This plate lets one cleat at a time into a flooring nailer's drive channel and gives the edge that parts it from the strip.

Datum: the body face it lies on is z = 0; y runs up the drive from the nose corner; x = 0 is the middle. A flat plate closes the channel at z = 3.8.

- Cleats arrive square through z = 0: 1.6 thick, 50.8 long, 3 mm shank, head 9.5 x 2.5, head top at y = 64.5. A slightly narrower T-shaped pusher follows them in.
- The blade, 10 x 1.5, comes down from above and may wander sideways.
- M6 screws at (±22, 34) and (±22, 65); 5 mm dowels at (±22, 49.5).
- The board's edge meets the nose at 45° to the plate. The nose ends in a square corner at y = 0, z = 2.8; the top of the board's tongue, square to the edge, lies 0.35 to 1.9 mm further down the edge.

Stay within 62 wide and below y = 71.3. Driving force is 3 kN; dust is constant. Yearly need: 4,000.

Cleats are sheared off the strip on this plate's edge, so it is O1 tool steel, cut from sheet, milled, hardened and ground.

The channel is 1.8 mm deep: 0.2 more than one cleat, and far less than two. That leaves a 2 mm web for the window. The channel is 10.6 mm wide for the 10 mm blade and flares over its top 4 mm to catch a blade that wanders.

The window is a T, 4.6 mm wide for the shank and 11 mm for the head, about 0.8 mm clear a side. It runs down to y = 12.2, 1.5 mm below the cleat's tip.

The lower end is cut to the square corner at 45°. One face, about 3.7 x 58 mm, bears on the board's edge; the other clears the tongue.

One dowel hole is 5.1 mm and locates. The other is 5.5 mm and only stops the plate turning, so the two need no exact spacing.

The part in CadQuery (millimetres):

```python
"""Shear plate."""

import cadquery as cq

DRIVE_ANGLE = 45
CLEAT_T, CLEAT_L, CLEAT_W, CLEAT_HEAD_W, CLEAT_HEAD_H = 1.6, 50.8, 3, 9.5, 2.5
BOARD_EDGE = -6
LIP = 6
NOSE_TIP = cq.Vector(BOARD_EDGE, -LIP, 0).transform(
    cq.Plane.XY().rotated((0, 0, -DRIVE_ANGLE)).rG
) if False else cq.Vector(
    *(cq.Location((0, 0, 0), (0, 0, 1), -DRIVE_ANGLE) * cq.Location((BOARD_EDGE, -LIP, 0))).toTuple()[0]
)
FLOOR = 71.5
LINER = 22
LINER_WALL = 1.5
PLATE_W = 58
PLATE_TO = FLOOR - 0.5
SHEAR_T = 3.8
SHEAR_FROM = 0.2
DOWEL_HOLES = (5.1, 5.5)  # one dowel locates, the other stops a turn
CHANNEL_X, CHANNEL_W, CHANNEL_DEPTH, CHANNEL_R = LINER_WALL - LINER / 2, 10.6, CLEAT_T + 0.2, 0.5
FLARE = 3
FLARE_L = 4
NOSE_X = CHANNEL_X + SHEAR_T
NOSE_Z = 22
NOSE_SCREWS = (34, 65)
DOWEL_AT = 49.5
RAIL_TOP = 65.5
RAIL_LIP = 62
SHOE_SCREWS = [(z, y) for y in NOSE_SCREWS for z in (-NOSE_Z, NOSE_Z)]


def prism(half, bottom, height):
    """A prism on a plan given by its right half, from the bottom up."""
    corners = half + [(-x, y) for x, y in half[::-1]]
    return cq.Workplane("XY", origin=(0, 0, bottom)).polyline(corners).close().extrude(height)


def cleat_window():
    """The window for one cleat."""
    low = RAIL_LIP + CLEAT_HEAD_H - CLEAT_L - 1.5
    shank, head = CLEAT_W / 2 + 0.8, CLEAT_HEAD_W / 2 + 0.75
    half = [(shank, low), (shank, RAIL_LIP - 0.5), (head, RAIL_LIP - 0.5), (head, RAIL_TOP)]
    return (
        prism(half, 0, SHEAR_T)
        .edges("|Z and (not <Y)").fillet(0.5)
        .edges("|Z and <Y").fillet(1.5)
    )


def nose_plate(back, thickness, start):
    """A plate with its holes, its lower end cut to a square corner: one face bears on the board's edge, the other clears its tongue."""
    plate = (
        cq.Workplane("XY")
        .moveTo(0, (start + PLATE_TO) / 2)
        .rect(PLATE_W, PLATE_TO - start)
        .extrude(thickness)
        .edges("|Z").fillet(2)
        .pushPoints(SHOE_SCREWS).circle(3.3).cutThruAll()
    )
    for x, d in zip((-NOSE_Z, NOSE_Z), DOWEL_HOLES):
        plate = plate.pushPoints([(x, DOWEL_AT)]).circle(d / 2).cutThruAll()
    corner = (
        cq.Workplane("XY")
        .box(2 * PLATE_W, PLATE_TO, PLATE_TO, centered=(True, False, False))
        .rotate((0, 0, 0), (1, 0, 0), -DRIVE_ANGLE)
        .translate((0, NOSE_TIP.y, back - NOSE_TIP.x))
    )
    return plate.intersect(corner)


def drive_channel():
    """The drive channel with its flared mouth, drawn on past both ends of the plate."""
    x = CHANNEL_W / 2
    half = [(x, -12), (x, PLATE_TO - FLARE_L), (x + 2 * FLARE, PLATE_TO + FLARE_L)]
    return (
        prism(half, SHEAR_T - CHANNEL_DEPTH, CHANNEL_DEPTH)
        .edges("|Z and (not <Y) and (not >Y)").fillet(2)
        .faces("<Z").edges().fillet(CHANNEL_R)
    )


result = nose_plate(NOSE_X, SHEAR_T, SHEAR_FROM).cut(cleat_window()).cut(drive_channel())
```
